Turning a knob has to set the cutting height of a robotic mower to nine positions, 5 mm and 40° apart. The cutter, 15 N with its bellows, hangs on a tongue about 3 mm wide with a rounded tip, which reaches in to 18 mm from the knob's axis. Measured from the chassis floor, that tip must stand between 5 and 45 mm high, and the travel must end just past the first and last step. The part turns on a round spigot, 19.6 mm across and 8 mm high, on that floor. Above, a locking wheel slides 4 mm on it through a hexagonal bore, 10.3 mm across flats with one corner clipped, which ends 117 mm above the floor, or 113 mm with the wheel pressed down; a spring, 21 mm outside, pushes the wheel up from a seat at 95 mm, with up to 24 N. Below the spring's seat, nothing but the tongue and soft leads comes within 30 mm of the axis. 100,000 a year.

5 mm in 40° means a rim that climbs 45 mm a turn. The nine positions span 320° of it, and in the rest stands a post, 28° wide, that the tongue meets just past either end.

The tongue slides under load without grease, so the cam is acetal, injection moulded and parted at its foot.

The rim is the top of a drum between 22.5 and 26 mm radius, so the tongue lies right across it. At that radius it climbs at 16.5°. Lifting 15 N takes 15 x 45 / 2π = 107 N mm before friction, which is easy by hand. Slippery acetal may run back on such a slope, so the locking wheel has to hold the setting.

A hollow column, under 3 mm thick, turns on the spigot with about 0.2 mm of play a side. Its closed top seats the spring. The hexagon above it has the clipped corner, so the knob's pointer can't go on wrong.

CAD program (CadQuery, mm):

```python
"""Height cam. A drum whose rim climbs 45 mm a turn. The cutter's tongue rides on it, and meets a post just past the first and the last step.
Heights count from the ground; the chassis floor is at z = 125."""

import math
import cadquery as cq

TUB_WALL = 3.5
DECK_Z = 121.5
FLOOR_Z = DECK_Z + TUB_WALL
STEPS = 9
STEP_MM = 5
CAM_R = (22.5, 26)
CAM_Z = 150
CAM_TOP = 220


def tan(degrees):
    return math.tan(math.radians(degrees))


def polar(radius, degrees):
    return radius * math.cos(math.radians(degrees)), radius * math.sin(math.radians(degrees))


def hexagon(flats, z, grow, radius):
    """One corner is clipped, so that it goes together one way only."""
    side = (flats + 2 * grow) / math.sqrt(3)
    x = 0.8 * flats / math.sqrt(3) + grow
    y = (side - x) * math.sqrt(3)
    points = [(x, y), *(polar(side, 60 * k) for k in range(1, 6)), (x, -y), (x, y)]
    return cq.Sketch().polygon(points).vertices().fillet(radius).moved(cq.Location(cq.Vector(0, 0, z)))


def turned(profile):
    """A solid of revolution from corners (radius, z)."""
    return cq.Workplane("XZ").polyline(profile).close().revolve(360, (0, 0, 0), (0, 1, 0))


CAM_LEAD, CAM_HEX, HEX_TOP, CAM_POST = STEPS * STEP_MM, 10, 238, 14  # half the angle of the stop post comes last

(r0, r1), top = CAM_R, CAM_Z + CAM_LEAD / 2 + 8
drum = turned([(r0 - 0.2, FLOOR_Z + 2), (r1 + 0.3, FLOOR_Z + 2), (r1 - 0.25, top), (r0 + 0.35, top)])

rails = [
    cq.Wire.makeHelix(CAM_LEAD, CAM_LEAD / 2, r, center=cq.Vector(0, 0, CAM_Z - CAM_LEAD / 2)).Edges()[0]
    for r in (r0 - 2, r1 + 2)
]
above = cq.Workplane(obj=cq.Solid.extrudeLinear(cq.Face.makeRuledSurface(*rails), cq.Vector(0, 0, 60)))
stop = (
    cq.Workplane("XY", origin=(0, 0, FLOOR_Z + 1))
    .polyline([polar(r, s * CAM_POST) for r, s in ((15, 1), (15, -1), (35, -1), (35, 1))])
    .close()
    .extrude(top - FLOOR_Z, taper=0.6)
)

hub = turned([
    (10, FLOOR_Z), (r1 + 0.33, FLOOR_Z), (r1 + 0.3, FLOOR_Z + 2), (r0 - 0.2, FLOOR_Z + 2.4), (12.8, FLOOR_Z + 2.4),
    (11.8, CAM_TOP), (0, CAM_TOP), (0, CAM_TOP - 2.6), (9.1, CAM_TOP - 2.6),
])
key = (
    cq.Workplane("XY")
    .placeSketch(
        hexagon(CAM_HEX, CAM_TOP - 1, 0, 0.8),
        hexagon(CAM_HEX, HEX_TOP - 1, -0.16, 0.64),
        hexagon(CAM_HEX, HEX_TOP, -0.7, 0.2),
    )
    .loft(ruled=True)
)
bore = turned([(0, HEX_TOP), (2.5, HEX_TOP), (2.5 - (HEX_TOP - CAM_TOP) * tan(1), CAM_TOP), (0, CAM_TOP)])

result = (
    drum
    .cut(above.cut(stop))
    .cut(above.rotate((0, 0, 0), (0, 0, 1), 180).translate((0, 0, CAM_LEAD / 2)).cut(stop))
    .union(hub)
    .union(key)
    .cut(bore)
)
```
